This sample tray slides into the top level of a rack in a vacuum chamber, where a lamp above bakes the samples at up to 150 °C.

- Datum: the rack's middle; x right, y to the rear.
- Grooves on both sides are 1.5 mm high and 100 mm long, with 81 mm between their floors and 74 mm between the ribs' tips. Levels are 18 mm apart.
- Free area for samples: at least 65 x 85 mm. Load 0.2 kg. Grids of 3.05 mm must not fall through.
- Cleaning gas comes from above and must also reach a tray below.
- A thermocouple, a 1 mm sheath, presses on the underside at x = -21, y = -10 to 10. The tray slides over it.
- Pushed fully in, the tray stops on the chamber's wall at y = 68, so that no push reaches the rack.
- The closed door is at y = -64.
- Clean vacuum, oxygen radicals; 60 a year.

One flat sheet with one bend is enough: 1 mm 5052, cut by laser, folded, tumbled and washed. Bare aluminium spreads the lamp's heat and suits the clean vacuum.

The tray is 80.4 x 100 mm, with 0.3 mm of play on each side in the grooves. A tail 8 mm wide runs back to y = 68 and meets the chamber's wall. In front a 36 mm wide tab stands out 7 mm and turns down, 6 mm high in all. It clears the door by 7 mm and leaves 12 mm open above a tray in the next level.

Round holes of 2 mm, 9 across and 11 deep at a pitch of 8 mm, let gas through. The thermocouple runs between the rows at x = -24 and -16. It therefore stays on a solid strip and never meets a hole.

Five slots of 84 x 2 mm would leave 836 mm² open instead of 311 mm², but they wouldn't keep grids from falling through: such a slot is 0.475 mm wider than a grid's radius of 1.525 mm, so a grid whose centre lies over the slot, less than 0.475 mm from its edge, has nothing under its far side, tips and drops through. No 3.05 mm grid can pass a round hole of 2 mm.

Along a row of 11 holes 78 mm of the tray's 100 mm is left. With 2 N in the middle, stress is 2 x 74 / 4 / (78 x 1² / 6) = 2.8 MPa.

The model, in CadQuery:

```python
"""Upper tray."""

import cadquery as cq

ROOM = 120
RACK_Y = -8
RACK_D = 100
TRAY_W = 80.4
TRAY_T = 1
TAB_W = 36
TAB_OUT = 7
UPPER_TAB_H = 6
TRAY_TAIL_W, TRAY_TAIL_END = 8, ROOM / 2 - RACK_Y  # a tray stops on the chamber's rear wall, so that no push can tip the rack
TRAY_HOLE, TRAY_HOLE_PITCH, TRAY_HOLES = 2, 8, (9, 11)  # round, so that no 3.05 mm grid drops through


def slab(y, size, thickness):
    """A rounded rectangle (width, height, radius) centred on y, raised along the z axis."""
    width, height, radius = size
    return (
        cq.Workplane("XY", origin=(0, y, 0))
        .rect(width, height)
        .extrude(thickness)
        .edges("|Z")
        .fillet(radius)
    )


def tab(tab_h):
    """The front tab: sheet that runs out of the tray and bends down, with an inside radius of TRAY_T."""
    front = -RACK_D / 2 - TAB_OUT
    return (
        cq.Workplane("YZ")
        .moveTo(0, TRAY_T)
        .lineTo(front + 2 * TRAY_T, TRAY_T)
        .tangentArcPoint((front, -TRAY_T), relative=False)
        .lineTo(front, TRAY_T - tab_h)
        .lineTo(front + TRAY_T, TRAY_T - tab_h)
        .lineTo(front + TRAY_T, -TRAY_T)
        .tangentArcPoint((front + 2 * TRAY_T, 0), relative=False)
        .lineTo(0, 0)
        .close()
        .extrude(TAB_W / 2, both=True)
    )


def tray_blank(tab_h):
    return (
        slab(0, (TRAY_W, RACK_D, 2), TRAY_T)
        .union(slab(TRAY_TAIL_END / 2, (TRAY_TAIL_W, TRAY_TAIL_END, 3), TRAY_T))
        .union(tab(tab_h))
    )


holes = (
    cq.Workplane("XY")
    .rarray(TRAY_HOLE_PITCH, TRAY_HOLE_PITCH, *TRAY_HOLES)
    .circle(TRAY_HOLE / 2)
    .extrude(TRAY_T)
)

result = tray_blank(UPPER_TAB_H).cut(holes)
```
